- Thumbwheel of a levelling foot, under the front of a bench balance weighing 43 N. In a tilt, one foot may carry all of it.
- Heights are from the bench, with the case level.
- It turns an M6 × 25 hexagon bolt that points upward. The head is 10 across flats and lies between 5 and 9 mm.
- It stands on a rubber disc, 12 across and 3 thick.
- The case's underside is at 14 mm. The foot must screw in by 2.4 mm without touching it, at 1 mm a turn.
- The case's lower side wall stands 15.5 mm outside the bolt's axis, and fingers reach the wheel from there. Turning takes about 45 N·mm, by estimate.
- Needed: 6,000 a year, two per balance.

A finger has to turn this foot from beside the case, so the wheel is 42 mm across and its rim stands 5.5 mm outside the lower wall. At that radius the estimated 45 N·mm needs only 45 / 21 = 2.1 N. Twelve shallow grooves give the finger a hold.

It is moulded in ABS straight over the bolt's head. The hexagon carries the torque, with 2 mm of plastic above and below it, so there is no joint to work loose. The load is small: 43 N on a 12 mm disc is 0.4 MPa.

The rim is 6 mm high, but the web inside it only 3, which keeps the sections alike and avoids sink marks. The top lies at 11 mm, so the foot can screw in by 3 mm where 2.4 is asked. A recess 1.5 mm deep holds half the rubber disc's thickness and leaves the other half proud, so that only rubber meets the bench.

The model, in build123d:

```python
"""Foot wheel. The levelling foot, moulded over the head of an M6 bolt."""

from build123d import *

DRAFT = 1
WHEEL_D = 42
WHEEL_T = 6
WHEEL_MID = 8
BOLT_Z = 9
TIP_D = 12
TIP_T = 3
CUT = Mode.SUBTRACT


def polar(r, angle, across=0):
    return tuple(Vector(r, across).rotate(Axis.Z, angle))[:2]


def prism(face, z0, z1, draft=DRAFT):
    """The face at z0, drawn to z1 and narrowing by the draft."""
    face = face.moved(Location((0, 0, z0)))
    return Solid.extrude_taper(face if face.normal_at().Z * (z1 - z0) > 0 else -face, (0, 0, z1 - z0), draft)


def stack(*steps):
    """Round steps (d, z0, z1), or square ones (length, width, z0, z1), on one axis."""
    with BuildPart() as p:
        for *size, z0, z1 in steps:
            with BuildSketch(Plane.XY.offset(z0)):
                Circle(size[0] / 2) if len(size) == 1 else Rectangle(*size)
            extrude(amount=z1 - z0)
    return p.part


def make_nut(d, flats, high):
    with BuildPart() as p:
        with BuildSketch():
            RegularPolygon(flats / 2, 6, major_radius=False)
            if d:
                Circle(d / 2, mode=CUT)
        extrude(amount=high)
    return p.part


def make_foot_bolt():
    return make_nut(0, 10, 4) + stack((6, -25, 0))


r, low, top = WHEEL_D / 2, WHEEL_MID - WHEEL_T / 2, WHEEL_MID + WHEEL_T / 2
with BuildPart() as p:
    with BuildSketch(Plane.XZ) as s:
        Polygon((0, TIP_T), (TIP_D / 2 + 0.2, TIP_T), (TIP_D / 2 + 0.3, 1.5), (7.8, 1.5), (8.5, low), (r - 0.2, low), (r, WHEEL_MID), (r - 0.2, top), (r - 3.2, top), (r - 3.6, low + 3), (8.4, low + 3), (8, top), (0, top), align=None)
        fillet([v for v in s.vertices() if r - 1 < v.X < r - 0.1], 2)
    revolve()
    add([prism(Face(Wire.make_circle(1, Plane((*polar(r + 0.2, a), 0)))), WHEEL_MID, z, -1) for a in range(15, 360, 30) for z in (low - 1, top + 1)], mode=CUT)
    add(make_foot_bolt().moved(Location((0, 0, BOLT_Z), (180, 0, 0))), mode=CUT)

result = p.part
```
